We need 160 wheels a year for a robot that runs on two heating pipes, 45 to 51 mm in diameter and 550 mm between centres, and also on the concrete path where the pipe ends lie. The ends of thinner pipes are packed up to the height of a 51 mm one. It should pass from path to pipe nearly level, and the wheels must keep it on the pipes.

Measured from the robot's centreline: the 25 mm axle has an 8 × 7 mm key, 56 mm long, from 224 to 280 mm. The bearing's shims end at 219.5 mm. The axle ends at 290.5 mm, where a 34 mm washer and an M10 cap screw hold the wheel. A bought polyurethane sleeve runs on the pipe: 80 mm outside, 70 mm wide, with a bore of 59 mm as sold.

One wheel may carry 1,020 N and 32 N m of braking. Pipes reach 80 °C and are often wet.

One turned piece of cast PA6 does both jobs: a seat for the sleeve, and a flange that guides outside the pipe and rolls on the path. A mould wouldn't pay at 160 a year, and nylon doesn't rust.

The flange is 180 mm in diameter, 50 mm beyond the tyre all round. A 51 mm pipe lying on the path is then a step of only 1 mm. Its inner face stands 305 mm from the centreline, 4.5 mm clear of a 51 mm pipe, and tapers back by 5 mm so that it doesn't rub.

The sleeve is stretched over a lip 1.5 mm high onto a 60 mm seat and glued; lip and flange hold it sideways.

The hub is 69 mm long, so the whole key bears. At 32 N m its straight 48 mm press on the nylon with about 18 MPa. A recess 44 mm wide and 34.5 mm deep hides washer and screw head. The keyway is broached last.

Wet through, cast PA6 grows by up to about 2%, or 1.4 mm over the hub's length. Shims and washer stand 71 mm apart, which leaves the hub 2 mm of play; with a hub of 70.5 mm and only 0.5 mm, it would jam between them and push on the bearings. Dry, the wheel can slide out by those 2 mm, and its flange then stands 6.5 mm clear of a 51 mm pipe.

The model, in OpenSCAD:

```openscad
// Wheel. Its tyre is stretched over the lip and runs on the pipe; the flange guides outside it, and carries the robot on the concrete path.
// Origin on the axle's line at the hub's inner end, 219.5 from the robot's centreline; z runs outward.

$fn = 240;
eps = 0.01;

axle_shim_t = 3;
gauge = 550;
pipe_d = 51;
side_play = 4.5;
tread_d = 80;
tread_w = 70;
tyre_t = 10;
lip_h = 1.5;
lip_w = 4;
flange_d = 180;
flange_w = 18;
flange_taper = 5;
flange_x = (gauge + pipe_d) / 2 + side_play;
hub_d = 50;
recess_d = 44;
recess_x = 288.5;  // the washer stands at 290.5: 2 of play, as wet nylon grows
axle_d = 25;
key_w = 8;
hub_keyway = 3.3;
tube = 40;
rail_x = 200;
hanger_x = rail_x - tube / 2;
bearing_w = 36.5;

hub_x = hanger_x + bearing_w + axle_shim_t;
tread_from = flange_x - tread_w - hub_x;
flange_from = flange_x - hub_x;
wheel_l = flange_x + flange_w - hub_x;
hub_l = recess_x - hub_x;
tyre_r = tread_d / 2 - tyre_t;
lip_r = tyre_r + lip_h;
lip_from = tread_from - lip_w;

// (radius, z) corners
wheel_outside = [
    [hub_d / 2 - 1, 0],
    [hub_d / 2, 1],
    [hub_d / 2, lip_from],
    [lip_r - 3, lip_from],
    [lip_r, lip_from + 3],
    [lip_r, tread_from],
    [tyre_r, tread_from],
    [tyre_r, flange_from],
    [tread_d / 2, flange_from],
    [flange_d / 2 - 2, flange_from + flange_taper],
    [flange_d / 2, flange_from + flange_taper + 2],
    [flange_d / 2, wheel_l - 2],
    [flange_d / 2 - 2, wheel_l]
];
wheel_inside = [
    [recess_d / 2 + 1, wheel_l],
    [recess_d / 2, wheel_l - 1],
    [recess_d / 2, hub_l],
    [axle_d / 2, hub_l],
    [axle_d / 2, 1],
    [axle_d / 2 + 1, 0]
];

module keyway() {
    translate([0, -key_w / 2, -eps])
        cube([axle_d / 2 + hub_keyway, key_w, hub_l + 2 * eps]);
}

difference() {
    rotate_extrude()
        polygon(concat(wheel_outside, wheel_inside));
    keyway();
}
```
